Bottom lid of a pool robot's sealed motor box: 0.5 bar outside, no leaks, 40,000 a year. Datum: the box's rim face, up positive; x, y from the robot's centre; mm.

- Box outline: x ±44, y -141.5 to 108, corner radius 12, wall 4, flange 11 outward. Screws 3.5 × 16 from below at x ±50.5, y -122.75 to 89.25 in steps of 53, and at (±27, -148), (±27, 114.5).
- O-ring, 3 cord, centred 1 inside the outline.
- Pump motor, Ø70 at (0, 0), hangs to -18; its two brush holders reach 38 from the axis, at 60° and 240° from x.
- Gearmotor can, Ø54, lies along y at height 41; support its tail at y = -62.
- Desiccant sachet 64 × 41 × 9, centred at (0, -109.5).
- Chassis pillars meet the lid at (±22, ±80), height -8, with 4.2 × 16 screws from below through 3 mm.

The lid must stay flat under pressure between its screws, so it is moulded in glass-filled PP, which is stiff and takes up little water. The plate is 4 mm thick.

The pump motor hangs below the rim, so a well 73 × 88 mm and 21 mm deep makes room for it. Its floor is 3 mm thick; taken as a long clamped strip it sees 0.5 × 0.05 × 73² / 3² = 15 MPa, and its short length and round corners lower that.

The O-ring's groove is 2.4 mm deep, which squeezes the cord by a fifth. A ring of material under the groove, 1.2 mm deep, makes up for half of the depth lost, so 2.8 mm is left there. A low rim inside the box wall centres the lid before the screws go in.

A saddle rib carries the gearmotor's tail, and a shallow frame grips the sachet. The four foot bosses have blind pilot holes, 14.5 mm deep with 2.5 mm left above, so no mounting screw pierces the dry space.

The model, in CadQuery:

```python
"""Box lid. The box's rim face, the brief's datum, is at z = 112 here."""

import math
import cadquery as cq

WALL = 3
DRAFT, FINE = 1, 0.6  # on walls; on ribs, bosses and deep cores
PILOT = {2.9: 2.3, 3.5: 2.8, 4.2: 3.4}  # thread-forming screws
CLEAR = {2.9: 3.2, 3.5: 3.9, 4.2: 4.6}
BOSS = {2.9: 6.5, 3.5: 8, 4.2: 9}
PULLEY_Z = 153
BOX_X = 44
BOX_Y = 141.5
BOX_FAR = 108
BOX_WALL = 4
BOX_RIM = 112
BOX_FLANGE = 11
BOX_MIDDLE = (BOX_FAR - BOX_Y) / 2
BOX_PITCH = 53
BOX_SCREWS = [(s * (BOX_X + 6.5), BOX_MIDDLE + k * BOX_PITCH) for s in (-1, 1) for k in range(-2, 3)] + [(x, y) for x in (-27, 27) for y in (-BOX_Y - 6.5, BOX_FAR + 6.5)]
BOX_FEET, FOOT_Z, WELL_Z = [(x, y) for x in (-22, 22) for y in (-80, 80)], 104, 91
CORD = 3  # the box's O-ring, squeezed by a fifth
GEAR_D = 56
SADDLE_Y = -62  # box and lid cradle the gearmotor's tail here


def lean(length, draft=FINE):
    return abs(length) * math.tan(math.radians(draft))


def inset(rect, d):
    """The same rectangle (x0, x1, y0, y1, radius), d further in."""
    x0, x1, y0, y1, r = rect
    return x0 + d, x1 - d, y0 + d, y1 - d, max(r - d, 0.3) if r else 0


def outline(rect, z=0):
    """A sketch of the rectangle (x0, x1, y0, y1, radius)."""
    x0, x1, y0, y1, r = rect
    sketch = cq.Sketch().rect(x1 - x0, y1 - y0)
    if r:
        sketch = sketch.vertices().fillet(r)
    return sketch.moved(cq.Location(((x0 + x1) / 2, (y0 + y1) / 2, z)))


def prism(rect, z0, z1, draft=DRAFT):
    """The rectangle at z0, drawn to z1 and narrowing by the draft."""
    return (
        cq.Workplane("XY")
        .placeSketch(outline(rect, z0), outline(inset(rect, lean(z1 - z0, draft)), z1))
        .loft(ruled=True)
    )


def pegs(d, z0, z1, spots):
    """Round posts, d across at z0, narrowing toward z1."""
    peg = cq.Solid.makeCone(
        d / 2, d / 2 - lean(z1 - z0), abs(z1 - z0), cq.Vector(0, 0, 0), cq.Vector(0, 0, math.copysign(1, z1 - z0))
    )
    return cq.Workplane("XY", origin=(0, 0, z0)).pushPoints(spots).eachpoint(lambda loc: peg.moved(loc), True)


def pilots(size, mouth, floor, spots):
    """Holes for thread-forming screws, at their size halfway down."""
    return pegs(PILOT[size] + lean(floor - mouth), mouth, floor, spots)


BOX = (-BOX_X, BOX_X, -BOX_Y, BOX_FAR, 12)
BOX_EDGE = inset(BOX, -BOX_FLANGE)
WELL = (-36.5, 36.5, -44, 44, 30)
SACHET = (-32, 32, -130, -89, 5)


def saddle(root, tip):
    """A rib that cradles the gearmotor's can."""
    can = cq.Workplane("XZ", origin=(0, SADDLE_Y + 3, PULLEY_Z)).circle((GEAR_D - 1.7) / 2).extrude(6)
    return prism((-22, 22, SADDLE_Y - 1.6, SADDLE_Y + 1.6, 0), root, tip, FINE).cut(can)


def ring(outer, inner, z0, z1):
    return prism(inset(BOX, outer), z0, z1).cut(prism(inset(BOX, inner), z1, z0))


under, groove = BOX_RIM - BOX_WALL, BOX_RIM - 0.8 * CORD
lid = (
    prism(BOX_EDGE, BOX_RIM, under)
    .union(ring(-1.8, 4.2, under + 0.1, under - 1.2))
    .union(ring(BOX_WALL + 0.3, BOX_WALL + 2.6, BOX_RIM - 0.5, BOX_RIM + 3))  # pilot in the box
    .cut(ring(-1, 3, BOX_RIM, groove))
    .union(prism(inset(WELL, -WALL), under + 1, WELL_Z - WALL))  # the pump motor hangs in this well
    .cut(prism(WELL, BOX_RIM, WELL_Z))
)
for y in (SADDLE_Y, -SADDLE_Y):
    lid = lid.union(prism((-38.5, 38.5, y - 1.3, y + 1.3, 0), BOX_RIM - 1, BOX_RIM + 2.5))
lid = (
    lid.union(saddle(BOX_RIM - 1, PULLEY_Z - 16))
    .union(prism(inset(SACHET, -2), BOX_RIM - 1, BOX_RIM + 6))  # grips the desiccant
    .cut(prism(inset(SACHET, 0.1), BOX_RIM + 6, BOX_RIM))
    .union(pegs(BOSS[4.2] + 1, under + 1, FOOT_Z, BOX_FEET))
    .union(pegs(BOSS[4.2], BOX_RIM - 1, BOX_RIM + 9, BOX_FEET))
    .cut(pilots(4.2, FOOT_Z, BOX_RIM + 6.5, BOX_FEET))
    .cut(cq.Workplane("XY", origin=(0, 0, under)).pushPoints(BOX_SCREWS).circle(CLEAR[3.5] / 2).extrude(BOX_WALL))
)

result = lid
```
